Inside each leg of a small rover a light tension spring runs between two plates, and each end needs an anchor: 2,000 a year. The anchor stands on a 3 mm plate with a 3.2 mm hole. The plate's far side is free for a low screw head.

The spring's end loop is 6.0 mm inside, of 0.4 mm wire. Its middle must lie 6.7 mm off the plate. The pull, along the plate, reaches 1.2 N, and the loop turns a little as the leg moves. The loop goes on by hand and must not walk off.

At one place a gearbox lug ends beside the anchor: its tip has a 2.7 mm radius about a point 6.6 mm from the anchor's axis. The lug starts 7.9 mm off the plate. The kit contains a 5.5 mm spanner.

At 1.2 N strength decides nothing; the loop's fit and the assembly do. I turn the post from 5.5 mm hexagon bar in brass, in one chucking, so the bar itself gives the spanner flats.

The hexagon foot is 6.1 mm high. Above it a neck, 4.3 mm in diameter and 1.2 long, puts the loop's middle at 6.7 mm and lets the 0.4 mm wire turn freely. The head is 5.3 mm across, so the 6.0 mm loop slips over it and then drops into the neck. Its edge is broken by 0.2 mm.

The whole post is 8.1 mm high and so overlaps the gearbox lug by 0.2 mm. Sideways the head clears it by 6.6 - 2.7 - 2.65 = 1.2 mm.

An M3 thread runs right through, for an M3 x 8 screw from the plate's far side, which bites 5 mm. The neck keeps a wall of 0.65 mm round the thread.

CAD program (CadQuery, mm):

```python
"""Bogie post."""

import math

import cadquery as cq

M3 = 3
POST_AF = 5.5  # hexagon bar; a spring's loop slips over a post's head and lies in the neck behind it
BOGIE_POST = {"foot": 6.1, "neck_d": 4.3, "neck": 1.2, "head_d": 5.3, "head": 0.8}
EDGE_BREAK = 0.2


def headed_post(sizes):
    """It stands on its hexagon foot at z = 0."""
    return (
        cq.Workplane("XY")
        .polygon(6, POST_AF / math.cos(math.pi / 6))
        .extrude(sizes["foot"])
        .faces(">Z")
        .workplane()
        .circle(sizes["neck_d"] / 2)
        .extrude(sizes["neck"])
        .faces(">Z")
        .workplane()
        .circle(sizes["head_d"] / 2)
        .extrude(sizes["head"])
        .faces(">Z")
        .edges()
        .chamfer(EDGE_BREAK)
    )


post = headed_post(BOGIE_POST).faces(">Z").workplane().hole(M3)

result = post
```
